Design the plate that holds a gripper's lead screw at its driven end and hangs the motor below it. Datum: the screw's axis, and the plate's inner face, which a nut approaches to 1 mm.

- Above: a guide base, underside 13 mm over the axis. M3 screws come down through it 3.7 either side of centre, and it has 3 mm dowel holes 9 either side; both rows lie 3 mm from the inner face.
- Bearing: 695, 13 x 4, floating, from 1.3 to 5.3 mm out.
- Motor: axis 23 mm below, 28 mm square, against the inner face. M2.5 threads on a 23 mm square, 22 mm pilot 2 high. It must shift 0.6 mm up or down to tension a belt.
- Belt and pulleys: start 6.8 mm out.
- A driver must reach M2.5 screws in the nut, 10 mm either side of the axis.

The channel around it is 29.2 wide. Belt pull is 30 N, motor torque 0.19 N m. 500 a year.

One plate for bearing and motor keeps the two pulley axes parallel. Loads are small, so it is milled from 6061 and anodised, 28 wide and 6 thick.

The bearing seat is bored 13 mm wide and 5.2 deep from outside. That leaves 0.5 mm behind the bearing, so it can float. A 10.6 mm hole lets the screw through. Holes of 4.8 mm on each side pass the nut's screws and the driver.

Over the motor the plate is only 3.4 mm thick. The 2.5 mm screw heads then end 0.1 mm below the outer face and clear the belt. The pilot opening and the four screw holes are slots with 0.6 mm of travel each way, which sets the belt's tension without an idler.

The top edge has two M3 threads, 5.3 deep, and two dowel holes, 3.5 deep. The threads' drilled ends stop about 0.9 mm from the bearing seat, so they can't go deeper.

CAD program (CadQuery, mm):

```python
"""Drive bracket. Holds the floating bearing, and the motor in slots that tension the belt.

The origin is on the screw's axis at the inner face; y is up, and z runs outward along the screw.
SCREW_Z, MOTOR_Z and KEEL_Z are heights over the gripper's base.
"""

import cadquery as cq

PITCH = {2.5: 0.45, 3: 0.5, 4: 0.7, 5: 0.8, 12: 1.5}
CLEARANCE = {2.5: 2.9, 3: 3.4}
DOWEL_PRESS = 2.98
DOWEL_SHORT = 3.5  # a dowel's shorter end
LEAD_IN = 0.3
HOUSING_H = 73.5
KEEL_T = 4.5
KEEL_Z = HOUSING_H - KEEL_T
SCREW_Z = 56
NUT_SCREW_Y = 10
BEARING_D = 13
BRACKET_T = 6
BRACKET_W = 28
BRACKET_R = 2
BRACKET_BORE_D = 10.6
BRACKET_TOP = KEEL_Z - SCREW_Z
BRACKET_SCREW_Y = 3.7
BRACKET_THREAD = 5.3
BRACKET_DOWEL_Y, BRACKET_DOWEL_INSET = 9, 3
ACCESS_D = 4.8  # the nuts' flange screws and their driver pass through
FLOAT_SEAT_DEPTH = 5.2
MOTOR_Z = 33
MOTOR_HOLE_PITCH = 23
MOTOR_PILOT_D = 22
MOTOR_DROP = SCREW_Z - MOTOR_Z
MOTOR_PLATE_T, MOTOR_PLATE_H, MOTOR_ADJUST, MOTOR_PILOT_PLAY = 3.4, 30, 0.6, 0.2
RIGHT = (1, 0, 0)
BACK = (0, 1, 0)


def drilled_depth(size, thread_depth):
    """The tap drill goes one and a half pitches past the thread."""
    return thread_depth + 1.5 * PITCH[size]


def top_edge(z):
    """A workplane on the top edge, at height z over the inner face."""
    return cq.Workplane(cq.Plane((0, BRACKET_TOP, z), RIGHT, BACK))


def bearing_plate(width, drop, thickness, seat_depth):
    """The plate before the motor's cuts: a bearing seat, two access holes, and threads and dowel holes in the top edge."""
    return (
        cq.Workplane("XY", origin=(0, -drop, 0))
        .box(width, drop + BRACKET_TOP, thickness, centered=(True, False, False))
        .copyWorkplane(cq.Workplane("XY", origin=(0, 0, thickness)))
        .cboreHole(BRACKET_BORE_D, BEARING_D, seat_depth)
        .faces(">Z").edges("%CIRCLE").chamfer(LEAD_IN)
        .faces("<Y").edges("|Z").fillet(BRACKET_R)
        .copyWorkplane(cq.Workplane("XY", origin=(0, 0, thickness)))
        .pushPoints([(-NUT_SCREW_Y, 0), (NUT_SCREW_Y, 0)])
        .hole(ACCESS_D)
        .copyWorkplane(top_edge(thickness / 2))
        .pushPoints([(-BRACKET_SCREW_Y, 0), (BRACKET_SCREW_Y, 0)])
        .cboreHole(3 - PITCH[3], 3, BRACKET_THREAD, depth=drilled_depth(3, BRACKET_THREAD))
        .copyWorkplane(top_edge(BRACKET_DOWEL_INSET))
        .pushPoints([(-BRACKET_DOWEL_Y, 0), (BRACKET_DOWEL_Y, 0)])
        .cskHole(DOWEL_PRESS, DOWEL_PRESS + 2 * LEAD_IN, 90, depth=DOWEL_SHORT)
    )


motor = cq.Workplane("XY", origin=(0, -MOTOR_DROP, 0))
pilot_d = MOTOR_PILOT_D + MOTOR_PILOT_PLAY
pilot_edges = cq.selectors.BoxSelector(
    (-pilot_d / 2 - 0.1, -MOTOR_DROP - pilot_d / 2 - MOTOR_ADJUST - 0.1, -0.1),
    (pilot_d / 2 + 0.1, -MOTOR_DROP + pilot_d / 2 + MOTOR_ADJUST + 0.1, 0.1),
    boundingbox=True,
)

bracket = (
    bearing_plate(BRACKET_W, MOTOR_DROP + MOTOR_PLATE_H / 2, BRACKET_T, FLOAT_SEAT_DEPTH)
    .copyWorkplane(motor)
    .slot2D(2 * MOTOR_ADJUST + pilot_d, pilot_d, 90)
    .cutBlind(BRACKET_T)
    .edges(pilot_edges)
    .chamfer(LEAD_IN)
    .cut(
        cq.Workplane("XY", origin=(0, -MOTOR_DROP, MOTOR_PLATE_T))
        .box(BRACKET_W, MOTOR_PLATE_H, BRACKET_T, centered=(True, True, False))
    )
    .copyWorkplane(motor)
    .rarray(MOTOR_HOLE_PITCH, MOTOR_HOLE_PITCH, 2, 2)
    .slot2D(2 * MOTOR_ADJUST + CLEARANCE[2.5], CLEARANCE[2.5], 90)
    .cutBlind(MOTOR_PLATE_T)
)

result = bracket
```
